Viewers watch six pistons through this piece of a display engine. Datum: centre of the underside, x forward, z up.

- Pistons: at x = ±18, ±54 and ±90. Each is 20 long, 29.5 across at the skirt, and narrows upward by 0.5 degrees a side. Crowns travel from z = 18 to 38. Keep 0.4 to 0.8 of play on diameter. They enter from below.
- Crankcase below: 230 long, 58 wide at the joint; fixing bosses at (±24, ±33) and (±72, ±33). Its end walls have slots 16.3 wide (rear) and 14.3 (front), open from z = 0 down to the axis of the 8 mm shaft at z = −20. Close them.
- Head above, at z = 43: fixed at (±104, ±17), located by a hole of 2.7 at (108, 6) and a lengthwise slot 2.7 wide at (−108, 6).
- Belt idler: its bush, bored 6.15, turns about y = −8.8, z = 5.25 and is clamped at x = 129.5. The belt pushes it with up to 15 N at x = 125.3.

Dry indoor use, 30,000 a year.

Clear ABS, moulded over six polished plugs that form the bores. A plug needs draft to leave, and the piston's taper allows 0.5 degrees a side: each bore is 30.2 at the foot and about 29.5 at the top. That gives 0.4 of play at top centre and 0.75 at the bottom. A cone at each mouth leads the piston in.

The barrels hang from a 2 mm deck inside a 230 × 58 box, with 1.8 between neighbours at the deck, so that light passes and the walls stay even. Seven outside ribs on each long side mark the cylinders. The crankcase screws go through pads outside the walls, where a driver reaches them.

Tongues 16 and 14 wide drop from the ends and close the crankcase over the shaft, with a 9 mm arch that stays clear of it. Two pegs of 2.6 place the head.

The idler's axle is a 6 mm stub, formed by a slide. At its root it carries 15 × 10.3 / 21 = 7 MPa, well under the 40 or so that ABS bears.

The part in CadQuery (millimetres):

```python
"""Cylinder block."""

import math
import cadquery as cq

WALL = 2
DRAFT = 0.6
PEG = 2.6
PEG_L = 3
PILOT = 1.8
CLEAR = 2.7
GRIP = 5.6
BOSS = 5.2
STAND_H = 30
SUMP_H = 24
PAN_H = 22
CASE_L = 230
CASE_H = 38
BLOCK_W, BLOCK_H = 58, 43
PAN_Z = STAND_H + SUMP_H
CASE_Z = PAN_Z + PAN_H
BLOCK_Z = CASE_Z + CASE_H


def mirrored(*points):
    """The points and their images in both axes."""
    return sorted({(i * x, j * y) for x, y in points for i in (-1, 1) for j in (-1, 1)})


def along(xs, y=0):
    return [(x, y) for x in xs]


def shifted(points, dx, dy):
    """The points moved away from both axes."""
    return [(x + dx * math.copysign(1, x), y + dy * math.copysign(1, y)) for x, y in points]


def polar(r, angle, about=(0, 0)):
    return about[0] + r * math.cos(math.radians(angle)), about[1] + r * math.sin(math.radians(angle))


def above(points, level):
    """(y, z) points of the engine, measured from a housing's own foot."""
    return [(y, z - level) for y, z in points]


PITCH, BORE, BARREL_FOOT, BORE_DRAFT = 36, 30.2, 1, 0.5  # bore and piston narrow upward alike: 0.4 of play at the top, 0.75 at the bottom
CYLINDERS = [PITCH * (2.5 - k) for k in range(6)]
BETWEEN = [PITCH * k for k in range(-2, 3)]
CRANK_Z = 94
JOURNAL = 8
TONGUES = {-1: 16, 1: 14}  # close the crankcase's ends over the shaft, unlike so that the block fits one way
IDLER = (-11, 118)
AXLE = 6
AXLE_X = 129.5
ECCENTRIC = 2.5
BUSH_SET = 30
AXLE_AT = polar(ECCENTRIC, BUSH_SET, IDLER)
BLOCK_SCREWS = mirrored((24, 33), (72, 33))
HEAD_SCREWS = mirrored((104, 17))
HEAD_PEGS = along((-108, 108), 6)
HERE = [(0, 0)]
END = "YZ"


def block(length, width, z0, z1, at=HERE, r=0):
    """A rectangle extruded from z0 to z1 at each place, narrowing toward z1."""
    places = cq.Workplane("XY").workplane(offset=z0).pushPoints(at)
    if r:
        outline = places.placeSketch(cq.Sketch().rect(length, width).vertices().fillet(r))
    else:
        outline = places.rect(length, width)
    return outline.extrude(z1 - z0, taper=DRAFT)


def boss(d, z0, z1, at=HERE, on="XY", taper=DRAFT):
    """A circle extruded from z0 to z1 at each place, narrowing toward z1."""
    return cq.Workplane(on).workplane(offset=z0).pushPoints(at).circle(d / 2).extrude(z1 - z0, taper=taper)


def hole(d, z0, z1, at=HERE, on="XY"):
    return boss(d, z0, z1, at, on, taper=0)


def pilot(mouth, end, at=HERE, on="XY"):
    """A cored hole in which a tapping screw forms its thread."""
    return boss(PILOT, mouth, end, at, on, taper=0.8)


def spigot(d, root, tip, at=HERE):
    """A straight peg or seat, with a lead-in."""
    lead = tip + math.copysign(0.6, root - tip)
    return boss(d, root, lead, at, taper=0).union(boss(d, lead, tip, at, taper=25))


def block_room():
    return block(CASE_L - 2 * WALL - 0.6, BLOCK_W - 2 * WALL, 0, BLOCK_H - WALL, r=1)


def bores():
    room = boss(BORE, BARREL_FOOT, BLOCK_H, along(CYLINDERS), taper=BORE_DRAFT)
    return room.union(boss(BORE + 2, BARREL_FOOT, BARREL_FOOT + 4, along(CYLINDERS), taper=18))  # leads the piston in


deck, idler = BLOCK_H - WALL, above([AXLE_AT], BLOCK_Z)
cylinders = (
    block(CASE_L, BLOCK_W, 0, BLOCK_H, r=2)
    .union(block(3, BLOCK_W + 2, 0, BLOCK_H, along(BETWEEN + [-3 * PITCH, 3 * PITCH])))
    .union(block(6.6, 9, 0, WALL, shifted(BLOCK_SCREWS, 0, -1.2), r=2))
    .cut(block_room())
    .union(boss(BORE + 2 * WALL, deck, BARREL_FOOT, along(CYLINDERS)))
    .cut(bores())
    .union(spigot(PEG, BLOCK_H, BLOCK_H + PEG_L, HEAD_PEGS))
    .union(boss(BOSS, deck, deck - 5, HEAD_SCREWS))
    .cut(pilot(BLOCK_H, BLOCK_H - GRIP, HEAD_SCREWS))
    .cut(hole(CLEAR, 0, WALL, BLOCK_SCREWS))
)
for way, wide in TONGUES.items():
    cylinders = cylinders.union(block(2.3, wide, 0, CRANK_Z - BLOCK_Z + 0.05, [(way * (CASE_L - 2.3) / 2, 0)]))
cylinders = (
    cylinders
    .cut(hole(JOURNAL + 1, -CASE_L, CASE_L, [(0, CRANK_Z - BLOCK_Z)], on=END))
    .union(boss(AXLE, CASE_L / 2 - 1, AXLE_X, idler, on=END))
    .cut(pilot(AXLE_X, CASE_L / 2 + 1, idler, on=END))
)

result = cylinders
```
